Design the 16 litre spray tank that hangs between a drone's legs. Heights count from the ground, x forward from the aircraft's centre, y sideways. Four M5 bolts at x ±55, y ±164 mm, each in an 8 mm spacer 25 mm long, hold it up against flat seats at 296 mm, where the legs' inner faces are at y ±179 mm. On top it carries a 5.4 kg battery in a tray 217 × 191 mm, centred at x −14 mm, on four M5 screws spaced 170 × 80 mm; that face may be up to 400 mm high. A pump bracket needs four M5 threads, 44 × 30 mm apart, on the rear underside. A weld-on filler ring, 89.8 mm spigot and 106 mm flange, belongs at x 250 mm, and an outlet neck, 24.8 mm spigot and 38 mm flange, at the lowest point, at least 125 mm up. A 12 mm cross bar between the front legs runs beneath the tank at x 55 mm, with its top at 143 mm. The tank holds pesticide and fertiliser, unpressurised; 300 a year.

For 300 hollow tanks a year a blow mould is hard to repay, so the tank is rotationally moulded. HDPE resists farm chemicals and can be welded to the filler ring and outlet neck. The wall is 3 mm.

Ledges along both sides, 22 mm deep and 354 mm across, fit between the legs with 2 mm to spare a side. Their bolt slots are 10 mm wide, open outward and closed off from the liquid, so no bolt can leak. The 25 mm spacers are longer than the ledge is deep, which leaves room for a soft pad.

The top is flat at 376 mm for the battery. The underside slopes down to the outlet at 134 mm, 6 mm clear of the cross bar, and the filler's duct falls by 32 degrees into the tank. The outlet, at x −66 mm, is drawn too far back: the flat round it ends 16 mm behind its centre where the neck's flange needs 19 mm, so the flange's rear edge stands up to 0.5 mm off the rounded underside. Before the mould is made, the outlet must move 4 mm forward, to x −62 mm, where the whole flange lies flat for welding.

Threads can't be cut in a 3 mm wall. Twelve blind pockets, 14 mm deep, are moulded in and drilled to 8 mm for hot-set brass inserts: four each for tray and pump, and four on the front slope that are spare, since nothing is bolted there. The only openings are the 90 mm filler and the 25 mm outlet.

CAD program (build123d, mm):

```python
"""Tank. Its only openings are the filler and the outlet."""

import math
from functools import cache
from build123d import *

LEG_X = 55
TANK_WALL, TANK_BLEND, TANK_TOP = 3, 4, 376
LEDGE_TOP, LEDGE_T, LEDGE_Y, LEDGE_BOLT_Y, LEDGE_SLOT = 296, 22, 177, 164, 10
FRONT_SLOPE, REAR_SLOPE, SIDE_SLOPE = ((115, 0, 192), 0, -47), ((-140, 0, 183), 180, -48), ((0, 150, 272), 90, -17)
TANK_BLOCKS = (  # top, ledge, belt, cheeks and sump: edge radius, facets
    (10, (((0, 0, TANK_TOP), 0, 90), ((0, 108, TANK_TOP), 90, 20), ((116, 0, TANK_TOP), 0, 3), ((98, 104, TANK_TOP), 27, 8),
          ((-126, 0, TANK_TOP), 180, 42), ((-174, 0, 322), 180, 6), ((-146, 126, 320), 143, 6), ((0, 144, 272), 90, -17), ((0, 0, 250), 0, -90))),
    (8, (((0, 0, LEDGE_TOP), 0, 90), ((0, LEDGE_Y, 0), 90, 0), ((86, LEDGE_Y, 0), 45, 0), ((-86, LEDGE_Y, 0), 135, 0),
         ((112, 0, 0), 0, 0), ((-124, 0, 0), 180, 0), ((0, 0, LEDGE_TOP - LEDGE_T), 0, -90))),
    (8, (((0, 0, 286), 0, 90), ((0, 147, 272), 90, -17), ((165, 0, 0), 0, 0), ((165, 0, 256), 0, 55), ((136, 132, 260), 45, 0),
         ((-205, 0, 0), 180, 0), ((-205, 0, 255), 180, 62), ((-170, 122, 260), 116, 0), ((0, 113, 234), 90, -49), ((0, 0, 234), 0, -90))),
    (10, (((0, 0, 288), 0, 90), SIDE_SLOPE, ((0, 129, 198), 90, -45), ((102, 0, 205), 0, -4), ((-112, 0, 205), 180, -4),
          ((92, 0, 178), 0, -47), ((-112, 0, 166), 180, -48), ((0, 0, 160), 0, -90))),
    (10, (((0, 0, 254), 0, 90), FRONT_SLOPE, REAR_SLOPE, ((0, 110, 234), 90, -22), ((72, 0, 152), 0, -81),
          ((0, 75, 152), 90, -71), ((0, 0, 134), 0, -90), ((156, 0, 0), 0, 0), ((-202, 0, 0), 180, 0), ((-168, 119, 0), 116, 0))),
)
NECK_X, NECK_D, NECK_TOP, NECK_OPENING, NECK_ROOT, NECK_ARM_W = 250, 118, 398, 90, 90, 112
NECK_SLOPE, NECK_ARM_TOP = ((176, 0, 242), 0, -58), 371
OUTLET_X, OUTLET_Z, OUTLET_HOLE = -66, 134, 25
FRONT_INSERTS, PUMP_INSERTS, TRAY_INSERTS = (44, 72), (44, 30), (170, 80)
INSERT_D = 8
POCKET_D = 7.2
POCKET_L = 14
POCKET_DRILLED = 11
TRAY_X = -14
TOP = (Align.CENTER, Align.CENTER, Align.MAX)


def polar(r, angle, across=0):
    a = math.radians(angle)
    return r * math.cos(a) - across * math.sin(a), r * math.sin(a) + across * math.cos(a)


def grid(along, across):
    return [(sx * along / 2, sy * across / 2) for sx in (-1, 1) for sy in (-1, 1)]


def rod(d, length, at=(0, 0, 0), along=(0, 0, 1)):
    return Solid.make_cylinder(d / 2, length, Plane(at, z_dir=along))


def facet(point, heading, rise, side=1):
    x, y = polar(math.cos(math.radians(rise)), side * heading)
    return Plane((point[0], side * point[1], point[2]), x_dir=(*polar(0, side * heading, 1), 0), z_dir=(x, y, math.sin(math.radians(rise))))


def tank_block(radius, facets, wall):
    with BuildPart() as core:
        Box(1000, 1000, 1000)
        for point, heading, rise in facets:
            for side in (1, -1) if heading % 180 else (1,):
                split(bisect_by=facet(point, heading, rise, side).offset(-radius), keep=Keep.BOTTOM)
        offset(amount=radius - wall, kind=Kind.ARC)
    return core.part


def tank_neck(wall):
    """The duct from the tank and the filler tower at its end, on one sloping underside."""
    slope = facet(*NECK_SLOPE)
    with BuildPart() as tower:
        with Locations((NECK_X, 0, NECK_TOP - wall)):
            Cylinder(NECK_D / 2 - wall, 200, align=TOP)
        split(bisect_by=slope.offset(-wall - 1), keep=Keep.BOTTOM)
        fillet(tower.edges().sort_by(Axis.Z)[-1], 6 - wall)
        fillet(tower.edges().filter_by(GeomType.ELLIPSE), 14 - wall)
    side = ((NECK_X, NECK_ARM_W / 2 - 1, 0), 86, 0)
    duct = (((0, 0, NECK_ARM_TOP), 0, 90), NECK_SLOPE, side, ((NECK_ROOT, 0, 0), 180, 0), ((NECK_X + 22, 0, 0), 0, 0), ((NECK_X + 22, 44, 0), 50, 0), ((0, 0, 240), 0, -90))
    return tank_block(14, duct, wall), tower.part


@cache
def tank_body(wall=0):
    top, *others = *(tank_block(*b, wall) for b in TANK_BLOCKS), *tank_neck(wall)
    with BuildPart() as body:
        add(top)
        for block in others:
            add(block)
            fillet(body.edges(Select.NEW), TANK_BLEND + wall)
        with BuildSketch(Plane.XY.offset(LEDGE_TOP - LEDGE_T - 2)):  # sealed slots for the four bolts that hold the tank up
            with Locations(*grid(2 * LEG_X, 2 * (LEDGE_BOLT_Y + 15))):
                SlotCenterToCenter(30, LEDGE_SLOT + 2 * wall, rotation=90)
        extrude(amount=LEDGE_T + 4, mode=Mode.SUBTRACT)
        fillet(body.edges(Select.NEW), 1)
    return body.part


def slope_seats(slope, pattern):
    return [facet(*slope).location * Pos(v, u) for u, v in grid(*pattern)]


TRAY_SEATS = [Pos(TRAY_X + x, y, TANK_TOP) for x, y in grid(*TRAY_INSERTS)]
PUMP_SEATS = slope_seats(REAR_SLOPE, PUMP_INSERTS)
INSERT_SEATS = slope_seats(FRONT_SLOPE, FRONT_INSERTS) + PUMP_SEATS + TRAY_SEATS


def insert_pocket(wall=0):
    """The pocket as it is moulded, or with wall the plastic that closes round it."""
    with BuildPart() as pocket:
        with Locations((0, 0, -wall / 2)):
            Cylinder(POCKET_D / 2 + wall, POCKET_L + wall / 2, align=TOP)
        fillet(pocket.edges().sort_by(Axis.Z)[0], 3 + wall)
    return pocket.part


with BuildPart() as tank:
    add(tank_body())
    add(tank_body(TANK_WALL), mode=Mode.SUBTRACT)
    add(rod(NECK_OPENING, 10, (NECK_X, 0, NECK_TOP - 8)), mode=Mode.SUBTRACT)
    add(rod(OUTLET_HOLE, 10, (OUTLET_X, 0, OUTLET_Z - 2)), mode=Mode.SUBTRACT)
    with Locations(*INSERT_SEATS):
        add(insert_pocket(TANK_WALL))
        add(insert_pocket(), mode=Mode.SUBTRACT)
        Cylinder(INSERT_D / 2, POCKET_DRILLED, align=TOP, mode=Mode.SUBTRACT)

result = tank.part
```
